- Fills one bay of an aircraft's centre wing and supports the skins. The left and right bays are alike, mirrored.
- Datum: leading edge, y aft. The bay is 195.9 mm long between two ribs; the aerofoil has a chord of 240 and is 28 thick. Within 68 mm of the inner rib the skins swell out of it.
- Glued to ABS skins 0.9 thick, above and below. They heat up 35 K in the sun and must not wrinkle.
- Two carbon tubes run through the bay, 16 mm at y = 58 and 10 mm at y = 140. They are already in place when the core goes on from above.
- A cable harness of 7 mm and a 2.4 mm lead run through side by side at y = 84, and part in front of the outer rib toward sockets at y = 84 and about 101.
- Every gram counts.
- 400 a year.

Heated by 35 K and held at its edges, ABS is squeezed by 35 x 0.00008 = 0.28%. A flat strip supported along both sides buckles near 3.7 (t/b)². Clamped sides would raise that to about 6.5, but 3 mm foam webs can't be counted on to clamp. At 36 mm wide and 0.9 mm thick, a ratio of 40, it is 0.23%. A 50 mm strip would wrinkle at 0.12%. So the core is a grid, drawn with cells up to 36 mm wide, 3 mm webs between neighbouring cells and rims of 5 mm or more. The cells go right through, to save weight.

As drawn the grid is too coarse: the rows that are 36, 35 and 33 mm wide can wrinkle in the sun. Before the core is made, they must come down to 32 mm, which stands 0.29%: rows from y = 13 to 45, 151 to 183 and 187 to 219.

I rout it from rigid foam, with 7 mm corners in the cells for the cutter. The channels for the tubes, 16.2 and 10.2 mm wide, are open below, so the core drops over them. A third, 12.2 mm wide, takes harness and lead.

Each end has a notch 24 mm deep, from y = 76 to 112, where the leads part. Only one notch is needed, but with both the same core fits either side. Near the body the skins leave the straight core and rely on their curve.

The model, in build123d:

```python
"""Centre core."""

import functools
import math
from bisect import bisect
from typing import NamedTuple
from build123d import *

PLY = 3  # birch plywood of frames, decks and ribs
SLOT = 3.2  # slot that takes the plywood
BOND = 0.1  # epoxy line under a skin
PLAY = 0.2  # round a tab, tube or plug that is glued in
SEAM = 0.6  # gap round the hatch and between panels
BUTT = 0.2  # a panel's root rib stands so far out of its skins
POD_ROWS = [  # y, half width, belly, back, fullness of the section
    (1, 6, 137, 149, 2), (10, 19, 127, 164, 2), (30, 32, 116, 186, 2.2), (65, 48, 105, 210, 2.4), (120, 62, 96, 229, 2.7),
    (180, 71, 91, 236, 2.9), (230, 74, 90, 236, 2.9), (340, 74, 90, 233, 2.9), (440, 74, 90, 232, 2.9), (490, 71, 90, 232, 2.9),
    (525, 65, 101, 231, 2.8), (560, 59, 120, 229, 2.7), (600, 46, 155, 226, 2.5), (640, 29, 180, 222, 2.3), (690, 15.5, 184.5, 215.5, 2)]
WING_Y, WING_Z, INCIDENCE = 302, 207, 2  # leading edge
CHORD, THICK, LIFT = 240, 28, 3  # LIFT: height of the camber line at the hinge
JOINT_X = 275  # end of the centre wing
FAIRING_X, FAIRING_TIP_X, FAIRING_REACH, FAIRING_DEPTH = 118, 67, 47, 70
CENTRE_WALL, LOWER_SKIN_X, ROOT_RIB_X, END_RIB_W = 0.9, 50, 48, 30
CORE_NOSE = 2
CORE_TAIL = 14
HARNESS_WAY = 12.2
GALLERY = (24, 76, 112)
CORE_WEB, CORE_RIM, CELL_R, CORE_BAY = 3, 5, 7, 120  # between and round the cores' cells; their corners; their usual length
CENTRE_CELLS = ((9, 45), (70, 100), (103, 132), (148, 183), (186, 220))
REAR_TUBE_Y = 140
JOINER_L = 150
SLEEVES = (16, 10)
LEAD_Y = 84
FLAP, HINGE_H, EDGE_H = 30, 4.5, 0.7  # hinge to trailing edge; half thickness at the hinge and at the edge


class Panel(NamedTuple):
    """A tapered flying surface: x from its root, y aft, z up. Pairs are (root, end)."""
    length: float
    nose: tuple
    tail: tuple
    thick: tuple
    lift: float
    wall: float
    cap: tuple  # length of the tip, and how far its leading edge sweeps back
    spar: tuple  # y, diameter, inner end, outer end
    ribs: tuple  # x; all but the last only carry the hinge
    stations: tuple  # the ribs' numbers
    flap_x: float  # inner end of the control surface
    horn_x: float
    plug_y: float
    tongue_y: float


WING = Panel(845, (0, 0), (CHORD, 120), (THICK, 15), LIFT, 0.5, (30, 45), (58, 13.9, -JOINER_L, 484), (362.5, 603, 843.5), (3, 5, 7), 364, 430, LEAD_Y, 165)


def smooth(xs, ys):
    """A curve through the points that never overshoots them."""
    rates = [(b - a) / (q - p) for p, q, a, b in zip(xs, xs[1:], ys, ys[1:])]
    slopes = [rates[0], *(2 * a * b / (a + b) if a * b > 0 else 0 for a, b in zip(rates, rates[1:])), rates[-1]]

    def curve(x):
        k = min(max(bisect(xs, x) - 1, 0), len(rates) - 1)
        h = xs[k + 1] - xs[k]
        t = (x - xs[k]) / h
        return (1 + 2 * t) * (1 - t) ** 2 * ys[k] + t * (1 - t) ** 2 * h * slopes[k] + t * t * (3 - 2 * t) * ys[k + 1] + t * t * (t - 1) * h * slopes[k + 1]
    return curve


def steps(a, b, count):
    return [a + (b - a) * k / count for k in range(count + 1)]


def spline(points):
    return Edge.make_spline([Vector(p) for p in points], parameters=list(range(len(points))))


POD_CURVES = [smooth([math.sqrt(r[0]) for r in POD_ROWS], [r[i] for r in POD_ROWS]) for i in range(1, 5)]


@functools.cache
def pod_at(y, inset=0.0):
    """Half width, middle height, half height and fullness of the pod's section, so far inside the skin."""
    here, fore, aft = ([curve(math.sqrt(v)) for curve in POD_CURVES] for v in (y, y - 0.2, y + 0.2))
    w, low, high = (here[i] + way * inset * math.hypot(1, (aft[i] - fore[i]) / 0.4) for i, way in enumerate((-1, 1, -1)))
    return w, (low + high) / 2, (high - low) / 2, here[3]


def pod_z(x, y, side=1, inset=0.0):
    """Height of the back (side 1) or the belly (-1). Beyond the flank it runs on along its tangent."""
    w, mid, h, n = pod_at(y, inset)
    u = min(abs(x) / w, 0.96)
    rise = (1 - u ** n) ** (1 / n)
    return mid + side * h * (rise - (abs(x) / w - u) * (u / rise) ** (n - 1))


def foil(chord, thick, lift, side, inset=0.0):
    """Upper (side 1) or lower (-1) curve of a four-digit aerofoil that ends in the wedge which all control surfaces share."""
    fore = chord - FLAP

    def naca(u):
        return 5 * thick * (0.2969 * math.sqrt(u) - 0.126 * u - 0.3516 * u ** 2 + 0.2843 * u ** 3 - 0.1015 * u ** 4)

    def height(s):
        if s >= fore:
            return (lift + side * (HINGE_H - EDGE_H)) * (chord - s) / FLAP + side * EDGE_H
        return lift * s * (chord - s) / (fore * FLAP) + side * (naca(s / chord) + (HINGE_H - naca(fore / chord)) * (s / fore) ** 3)

    points = [(inset, 0)]
    for s in [fore * u * u for u in steps(0, 1, 16)[1:]] + [chord - FLAP / 2, chord]:
        slope = (height(s + 0.01) - height(s - 0.01)) / 0.02
        shift = side * inset / math.hypot(1, slope)
        points.append((s + shift * slope * (s < fore), height(s) - shift))
    return points


def height_on(points, y):
    return smooth([p[0] for p in points], [p[1] for p in points])(y)


def taper(panel, pair, x):
    return pair[0] + (pair[1] - pair[0]) * x / panel.length


def section(panel, x, side, inset=0.0):
    """One curve (y, z) of a panel at x."""
    ends = [[(nose + s, z) for s, z in foil(tail - nose, thick, panel.lift, side, inset)] for nose, tail, thick in zip(panel.nose, panel.tail, panel.thick)]
    return [(taper(panel, (a[0], b[0]), x), taper(panel, (a[1], b[1]), x)) for a, b in zip(*ends)]


def at_x(x, points):
    return [(x, y, z) for y, z in points]


def camber(panel, x, y):
    return sum(height_on(section(panel, x, side), y) for side in (1, -1)) / 2


def spar_at(panel):
    return panel.spar[0], camber(panel, panel.spar[3] / 2, panel.spar[0])


def closed(upper, lower):
    """An aerofoil's outline from its two curves, which share their first point."""
    a, b = spline(upper), spline(lower[::-1])
    return Wire([a, Edge.make_line(a @ 1, b @ 0), b])


WING_PLACE = Pos(0, WING_Y, WING_Z) * Rot(-INCIDENCE, 0, 0)


def in_wing(y, z):
    """A point of the aircraft's side view in the wing's own frame."""
    p = (WING_PLACE.inverse() * Pos(0, y, z)).position
    return p.Y, p.Z


def fairing_y(x):
    """The leading edge, which sweeps forward into the pod."""
    u = max(FAIRING_X - abs(x), 0) / (FAIRING_X - FAIRING_TIP_X)
    return -FAIRING_REACH * (u * u if u < 1 else 1 + 0.3 * math.tanh((u - 1) / 0.15))


def centre_section(x, side, inset=0.0):
    """One curve (y, z) of the centre wing. Its upper skin rises over the pod's back and blends into it."""
    nose = fairing_y(x) + inset * math.hypot(1, fairing_y(x + 0.5) - fairing_y(x - 0.5))
    coarse = foil(CHORD, THICK, LIFT, side, inset)
    points = []
    for s, z in coarse:
        y = s if s > FAIRING_DEPTH else nose + (s - inset) * (FAIRING_DEPTH - nose) / (FAIRING_DEPTH - inset)
        if side > 0:
            back = in_wing(WING_Y + y, pod_z(x, WING_Y + y, 1, inset))[1]
            blend = 0.01 + 14 * min(max((y - max(nose, -FAIRING_REACH)) / 30, 0), 1) * min(max((200 - y) / 130, 0.25), 1)
            z = max(z, back) + max(blend - abs(z - back), 0) ** 2 / (4 * blend)
        points.append((y, z))
    return points


REAR_TUBE = (REAR_TUBE_Y, camber(WING, 0, REAR_TUBE_Y))


class Core(NamedTuple):
    """What a core is routed from."""
    ends: tuple  # x
    curves: list  # upper and lower curve (y, z) at each end
    outline: Sketch  # as seen from above
    channels: list  # from (x, y), to (x, y), height of the middle, width; open below
    slots: list  # x, from y, to y
    cells: Sketch  # a cutter's radius short of their walls
    well: Sketch = None


def core_cells(outline, rows, solid):
    """Rows of cells from end to end, that keep clear of the outline and of what must stay solid."""
    box, rim = outline.bounding_box(), CORE_RIM + CELL_R
    webs = steps(box.min.X, box.max.X, round(box.size.X / CORE_BAY))
    inner, spared = offset(outline, -rim), [offset(area, CORE_WEB + CELL_R) for area in solid]
    with BuildSketch() as cells:
        for front, rear in rows:
            with Locations(*[((a + b) / 2, (front + rear) / 2) for a, b in zip(webs, webs[1:])]):
                Rectangle(webs[1] - webs[0] - CORE_WEB - 2 * CELL_R, rear - front - 2 * CELL_R)
        add(inner, mode=Mode.INTERSECT)
        for area in spared:
            add(area, mode=Mode.SUBTRACT)
    return Sketch([cell for cell in cells.faces() if cell.area > CELL_R])


def slot_outline(start, end, width):
    with BuildSketch() as outline:
        SlotCenterPoint(((start[0] + end[0]) / 2, (start[1] + end[1]) / 2), end, width)
    return outline.sketch


@functools.cache
def centre_core():
    """About its middle, so that it fits either side. Its underside also clears the fairing's skin."""
    half, (depth, front, rear) = (JOINT_X + SEAM - BUTT - END_RIB_W - ROOT_RIB_X - PLY / 2) / 2 - BOND, GALLERY
    upper, lower = (foil(CHORD, THICK, LIFT, side, CENTRE_WALL + BOND) for side in (1, -1))
    faired = centre_section(LOWER_SKIN_X, -1, CENTRE_WALL + BOND)
    lower = [(y, max(z, height_on(faired, y))) for y, z in lower]
    with BuildSketch() as outline:
        with Locations((0, CORE_NOSE)):
            Rectangle(2 * half, CHORD - FLAP + CORE_TAIL - CORE_NOSE, align=(Align.CENTER, Align.MIN))
        with Locations((half, (front + rear) / 2), (-half, (front + rear) / 2)):
            RectangleRounded(2 * depth, rear - front, 3.5, mode=Mode.SUBTRACT)
    ways = [(spar_at(WING), SLEEVES[0] + PLAY), (REAR_TUBE, SLEEVES[1] + PLAY), (plug_at(WING), HARNESS_WAY)]
    return Core((-half, half), [[upper, lower]] * 2, outline.sketch, [((-half - 2, y), (half + 2, y), z, d) for (y, z), d in ways], [], core_cells(outline.sketch, CENTRE_CELLS, []))


def plug_at(panel):
    return panel.plug_y, camber(panel, 0, panel.plug_y)


core = centre_core()

with BuildPart() as foam:
    add(Solid.make_loft([closed(*(at_x(x, curve) for curve in curves)) for x, curves in zip(core.ends, core.curves)], ruled=True))
    extrude(core.outline, amount=30, both=True, mode=Mode.INTERSECT)
    with BuildSketch():
        add(core.cells)
        offset(amount=CELL_R)
    extrude(amount=30, both=True, mode=Mode.SUBTRACT)
    for start, end, z, width in core.channels:
        with BuildPart(mode=Mode.SUBTRACT) as channel:
            with BuildSketch(Plane.XY.offset(z + width / 2)):
                add(slot_outline(start, end, width))
            extrude(amount=-30)
            fillet(channel.faces().sort_by(Axis.Z)[-1].edges(), width / 2 - 0.05)
    if core.well:
        with BuildSketch():
            add(core.well)
            for x, front, rear in core.slots:
                add(slot_outline((x, front), (x, rear), SLOT + 0.02))
        extrude(amount=30, both=True, mode=Mode.SUBTRACT)

result = foam.part
```
